Each fork tip of a driverless stacker has a sprung feeler that slides back 35 mm when it touches something. This part is its moving carrier, 400 a year. Heights are from the floor with the forks down, widths from the fork's middle line.

It slides on two shoulder screws, 8 mm in the shoulder with an M6 thread 11 long, at 73 high and 12 either side. They come from behind, through a fixed block. A spring of 10 mm diameter pushes on its back at 42 high, with 11 to 26 N. Behind it, an optical sensor of 12 mm looks forward at 60 high.

Underneath, at 30 high, it carries a 4 mm sheet guard on two M5 screws, 12 either side. The fork's nose around it is 48 wide inside, with its roof at 84 and its upper corners rounded to 8 mm inside. Expect dust and knocks.

Forces are small, so the carrier can be light and simple: a 38 x 20 x 50 mm block sawn from 6061 bar, drilled and tapped in a jig, then anodised against wear and dirt. It stands 5 mm clear of the nose on each side and 4 mm below the roof; its top edges pass the nose's rounded corners by 3 mm.

The 20 mm thickness takes the full 11 mm thread of the shoulder screws, which clamp against its back and so hold it square. A 14 mm hole at 60 high gives the sensor a free view with 1 mm around its barrel's width.

The spring sits in a shallow pocket of 10.5 mm, just under 4 mm deep, enough to keep it in place. Two M5 threads, 10 mm deep, come up from below in the middle of the thickness and end well under the sensor's hole.

The part in CadQuery (millimetres):

```python
"""Feeler block. Slides on two shoulder screws and carries the tip guard under it; the tip sensor looks through it. Origin on the floor under its front."""

import cadquery as cq

SIDES = (-1, 1)
TAP_DRILL = {4: 3.3, 5: 4.2, 6: 5, 8: 6.8, 10: 8.5, 12: 10.2, 14: 12.5}
FORK_H = 60
FORK_TOP = 90
TIP_EYE_Z = 60
FEELER_W = 38
FEELER_L = 20
FEELER_H = 50
FEELER_X = 12
FEELER_GUIDE_Z = 73
FEELER_SPRING_Z = 42
FEELER_POCKETS = (4, 40)
FEELER_Z = FORK_TOP - FORK_H


def drilled(d, depth):
    """Blind hole, up from the origin, that ends in the drill's point."""
    return (
        cq.Workplane("XZ")
        .polyline([(0, 0), (d / 2, 0), (d / 2, depth), (0, depth + 0.3 * d)])
        .close()
        .revolve(360, (0, 0), (0, 1))
    )


def tapped(d, depth, core=4):
    """Blind tapped hole: the thread, and the tap drill beyond it."""
    thread = cq.Workplane("XY").circle(d / 2).extrude(depth)
    return thread.union(drilled(TAP_DRILL[d], depth + core))


SPRING_POCKET = 10.5
GUIDE_SPOTS = [(s * FEELER_X, FEELER_GUIDE_Z) for s in SIDES]

body = cq.Workplane("XY", origin=(0, 0, FEELER_Z)).box(
    FEELER_W, FEELER_L, FEELER_H, centered=(True, False, False)
)
body = body.cut(cq.Workplane("XZ").center(0, TIP_EYE_Z).circle(14 / 2).extrude(-FEELER_L))
body = body.cut(cq.Workplane("XZ").pushPoints(GUIDE_SPOTS).circle(6 / 2).extrude(-FEELER_L))
body = body.cut(
    drilled(SPRING_POCKET, FEELER_POCKETS[0] - 0.15)
    .rotate((0, 0, 0), (1, 0, 0), 90)
    .translate((0, FEELER_L, FEELER_SPRING_Z))
)
for s in SIDES:
    body = body.cut(tapped(5, 10).translate((s * FEELER_X, FEELER_L / 2, FEELER_Z)))

result = body
```
